- The moving half of a hinge that lets an aircraft's receiver mast fold 90° toward the nose.
- Heights are from the deck, on the mast's upright axis.
- Fixed fork: 9.9 mm in diameter, top at 17.5. Its slot is 3.6 wide, open fore and aft, with its floor at 9.5. A 2 mm pivot pin crosses it at 14.5.
- Mast: a 4 mm carbon rod, glued in, with its lower end at 21.
- A hand-turned locking collar sleeves the hinge with a 10 mm bore, and has an M8 × 1 thread from 22.3 to 28.3. It must come off upward.
- The 30 g receiver sits 129 up; a landing may load it sideways with 4 N.
- Upright must be a definite position, and so must folded.
- 4,000 a year.

Nearly every surface is round about the mast's axis, so the part is turned from aluminium bar; then the tongue is milled and the pivot hole drilled.

The body is 9.9 mm across, to pass through the collar. Below 20 mm it becomes a tongue 3.5 mm wide, with 0.1 mm of play in the fork. The tongue's square heel stands on the slot's floor and sets upright. Its front lower corner is rounded to 5 mm about the pivot, so it can only turn toward the nose. At 90° the tongue's front flank comes down on the same floor and stops it.

The neck carries M8 × 1 from 23.2 to 29 mm, above a 6.6 mm relief for the threading tool. The rod's bore, 4.1 mm, is 8 mm deep. The weakest section is the tongue at the pivot hole. Even without help from the collar, a sideways 4 N × 115 mm over 15 mm³ is about 30 MPa, low for this alloy.

The model, in CadQuery:

```python
"""Mast knuckle. Its square heel stands on the fork's floor; the rounded corner lets it fold forward."""

import math
import cadquery as cq

SIDES = (1, -1)
COLLAR_BORE = 10
FORK_D = COLLAR_BORE - 0.1
PIVOT_Z = 14.5
PIVOT_BORE = 2.05
HEEL_R, TONGUE_W, KNUCKLE_Z, KNUCKLE_SHOULDER, KNUCKLE_TOP = 5, 3.5, 20, 21.2, 29
FORK_FLOOR = PIVOT_Z - HEEL_R
NECK_D = 8
NECK_THREAD = 23.2
RELIEF_D = 6.6
MAST_SEAT, MAST_BORE = 21, 4.1

KNUCKLE_PROFILE = [(FORK_D / 2, FORK_FLOOR), (FORK_D / 2, KNUCKLE_SHOULDER - 0.3), (FORK_D / 2 - 0.3, KNUCKLE_SHOULDER), (RELIEF_D / 2, KNUCKLE_SHOULDER), (RELIEF_D / 2, NECK_THREAD),
                   (NECK_D / 2, NECK_THREAD), (NECK_D / 2, KNUCKLE_TOP - 0.7), (NECK_D / 2 - 0.7, KNUCKLE_TOP)]


def cross_hole(diameter):
    return cq.Workplane("YZ", origin=(0, 0, PIVOT_Z)).circle(diameter / 2).extrude(FORK_D, both=True)


cheeks = (
    cq.Workplane("XY")
    .pushPoints([(side * (TONGUE_W + FORK_D) / 2, 0) for side in SIDES])
    .box(FORK_D, 2 * FORK_D, KNUCKLE_Z, centered=(True, True, False))
)

corner = (
    cq.Workplane("YZ", origin=(0, 0, PIVOT_Z))
    .moveTo(-HEEL_R, 0)
    .threePointArc((-HEEL_R * math.sqrt(0.5), -HEEL_R * math.sqrt(0.5)), (0, -HEEL_R))
    .lineTo(0, -FORK_D)
    .lineTo(-FORK_D, -FORK_D)
    .lineTo(-FORK_D, 0)
    .close()
    .extrude(FORK_D, both=True)
)

knuckle = (
    cq.Workplane("XZ")
    .polyline([(0, FORK_FLOOR), *KNUCKLE_PROFILE, (MAST_BORE / 2, KNUCKLE_TOP), (MAST_BORE / 2, MAST_SEAT), (0, MAST_SEAT)])
    .close()
    .revolve(360, (0, 0, 0), (0, 1, 0))
    .cut(cheeks)
    .cut(corner)
    .cut(cross_hole(PIVOT_BORE))
)

result = knuckle
```
